Design the body of a small detergent tank for a floor scrubber, holding at least 1.1 litres. It sits against the flat 304 front of the water tank, and two flat plates close its ends. Measured from the machine's centre plane, the water tank's floor and its front face, there is room from 15 to 230 mm to the right, from 222 to 370 mm up, and 68 mm ahead.

Crews fill it from above through an opening that reaches 81 mm each side of centre and from 10 to 85 mm ahead of the face. The filler is a rubber plug for a 25 mm hole, with a 32 mm head. A 4 mm tube leaves downward near the right end, through a grommet for a 12 mm hole. Full, it is shaken over speed humps. We build 300 a year.

A stock section saves the long seam of a folded box, 200 mm of weld; the two ends still take some 700 mm. Box tube of 60 × 120 mm with a 2 mm wall, cut to 200 mm, holds 56 × 116 × 200 = 1.3 litres, and only its two ends need closing. In 304 it resists the detergent and welds straight to the water tank, whose front then carries the weight over a flat face.

It lies across the machine, starting 20 mm right of centre. The 25 mm filler hole is 38 mm from that end, so the plug's head ends 74 mm from centre, inside the opening. The hole sits 6 mm forward of the tube's middle, which brings the plug further out from under the opening's rear edge.

The 12 mm outlet is in the underside, 18 mm from the right end. Both holes are drilled in a jig after sawing.

CAD program (CadQuery, mm):

```python
"""Detergent tube.

The origin is the middle of its left end: x runs along the tube to the machine's right, y ahead, z up.
"""

import cadquery as cq

GROMMET_HOLE = 12
DETERGENT_LENGTH, DETERGENT_TUBE = 200, (60, 120, 2)  # length; depth, height and wall: 1.3 L on the water tank's front
DETERGENT_PORTS = [(38, 6, 60), (182, -14, -60)]  # filler, outlet


def box_tube(x0, x1, w, h, wall):
    outer = cq.Workplane("YZ", origin=(x0, 0, 0)).rect(w, h).extrude(x1 - x0).edges("|X").fillet(2 * wall)
    inner = (
        cq.Workplane("YZ", origin=(x0, 0, 0))
        .rect(w - 2 * wall, h - 2 * wall)
        .extrude(x1 - x0)
        .edges("|X")
        .fillet(wall)
    )
    return outer.cut(inner)


filler, outlet = DETERGENT_PORTS

result = (
    box_tube(0, DETERGENT_LENGTH, *DETERGENT_TUBE)
    .cut(cq.Workplane("XY", origin=filler).workplane(offset=-5).circle(25 / 2).extrude(6))
    .cut(cq.Workplane("XY", origin=outlet).workplane(offset=-1).circle(GROMMET_HOLE / 2).extrude(6))
)
```
